A robot's knee is worked by a crank and a link, and this pin joins the two. Positions are measured from the crank's back, which lies on the drive's output.

- Crank: aluminium, 19.5 mm thick, with a 10 mm hole and a counterbore 13 across and 3 deep in its back. The drive's output face closes part of that counterbore.
- Link: 12 mm thick, from 20 to 32, with a PTFE-lined bush of 10.02 bore.
- A washer, 15 across with a 5.3 hole, and an M5 screw keep the link on.
- Load: up to 6.0 kN across the pin at the link's middle, reversing with every step. The link swings by about 105°.
- Greased never; indoors.
- Needed: 40 a year.

The pin is a short cantilever. Its worst section is at the crank's face, 6.5 mm from the link's middle: 6,000 N × 6.5 mm = 39 N m. A 13.98 mm pin has a section modulus of 268 mm³, so the stress is 145 MPa and reverses. That rules out aluminium: even 7075-T6 bears only about 160 MPa of it where it is smooth, and half that at the edge of a press fit. I turn it from heat-treated 42CrMo4.

The part inside the crank is 14.03 mm, a press fit. The part under the bush is 13.98, for 0.04 of running play. A short taper joins them at the crank's face, so there is no sharp step at the highest stress.

Fatigue sets the size. Tempered to 1,000 MPa, the steel bears about 500 MPa of reversing bending where it is smooth, but the edge of a press fit frets, which roughly halves that to 250. A pin for the crank's 10 mm hole would stand at 400 MPa, overloaded by some 60%, and would in time crack at the crank's face and let the knee go. At 145 MPa, this one is 1.7 times as strong as it needs to be.

Its neighbours must grow with it:

- I ask the crank's designer for a 14 mm hole, a counterbore 17 across and still 3 deep, and an end 27 across instead of 23. The counterbore would touch the empty dowel hole 11 mm from the pin's axis, so that hole must be left out. The crank's one dowel sits on the far side.
- I ask the link's designer for a bush of 14.02 bore and 16 outside, in an eye 25 across instead of 21. The link's other end stays as it is.
- The washer becomes 20 across, still with a 5.3 hole, and so reaches 2 mm past the bush.

A 16.5 mm head sits in the counterbore, 0.2 below the surface. The drive's output face then keeps the pin from backing out.

The free end stands at 32.5, half a millimetre past the link, so the washer closes on the pin and leaves the link free. The M5 thread and its core end 2.4 mm before the worst section.

The model, in build123d:

```python
"""Crank pin. z = 0 is the crank's back: its head is shut in between crank and drive, and a washer on its end keeps the link on."""

from build123d import *

PRESS = 0.03  # the grip of a pin or shaft that also has a head or a shoulder
PIN_PLAY = 0.02  # comes off a pin that runs in a plain bush (f7)
PITCH = {2: 0.4, 2.5: 0.45, 3: 0.5, 4: 0.7, 5: 0.8, 6: 1, 8: 1.25}

class LARGE:
    """The knee's drive: how far its boss and its output's face stand over its mounting face."""

    rise = 8
    face = rise + 1


THIGH_GAP = 27  # each plate from the leg's middle plane
THIGH_FACE = THIGH_GAP + LARGE.rise
KNEE_PIN = 14  # at the crank, where the edge of the press fit frets; the link's other end keeps its 10 mm pin
KNEE_LINK_T = 12
CRANK_PIN_HEAD = (17, 3)  # the crank's counterbore: diameter, depth


def lathe_section(*corners):
    """Half a turned section from (diameter, z) corners; a third number chamfers that corner."""
    points = []
    for k, (d, z, *edge) in enumerate(corners):
        here = Vector(d / 2, z)
        beside = [Vector(c[0] / 2, c[1]) for c in (corners[k - 1], corners[(k + 1) % len(corners)])]
        points += [here + (p - here).normalized() * edge[0] for p in beside] if edge else [here]
    return Face(Wire.make_polygon([(p.X, 0, p.Y) for p in points]))


def sink(on, spots, *steps):
    """Cuts a hole of (diameter, depth) steps at each spot, down from the plane 'on'."""
    tool = lathe_section((0, 0), *steps, (0, steps[-1][1]))
    cutter = Solid.revolve(tool, 360, Axis.Z)
    add([on * Pos(x, y) * cutter for x, y in spots], mode=Mode.SUBTRACT)


def top(z):
    return Pos(0, 0, z)


def tapped(on, spots, m, depth):
    """A blind thread, with its core drilled two pitches further."""
    core = round(m - PITCH[m], 2)
    sink(on, spots, (m, 0), (m, -depth), (core, -depth), (core, -depth - 2 * PITCH[m]))


CENTRE = [(0, 0)]
KNEE_CRANK_T = THIGH_FACE - LARGE.face - KNEE_LINK_T / 2 - 0.5
CRANK_PIN_END = KNEE_CRANK_T + KNEE_LINK_T + 1

head, sunk = CRANK_PIN_HEAD[0] - 0.5, CRANK_PIN_HEAD[1]
with BuildPart() as pin:
    revolve(lathe_section((0, 0.2), (head, 0.2, 0.3), (head, sunk), (KNEE_PIN + PRESS, sunk), (KNEE_PIN + PRESS, KNEE_CRANK_T - 0.5), (KNEE_PIN - PIN_PLAY, KNEE_CRANK_T),
                          (KNEE_PIN - PIN_PLAY, CRANK_PIN_END, 0.6), (0, CRANK_PIN_END)), Axis.Z)
    tapped(top(CRANK_PIN_END), CENTRE, 5, 9)

result = pin.part
```
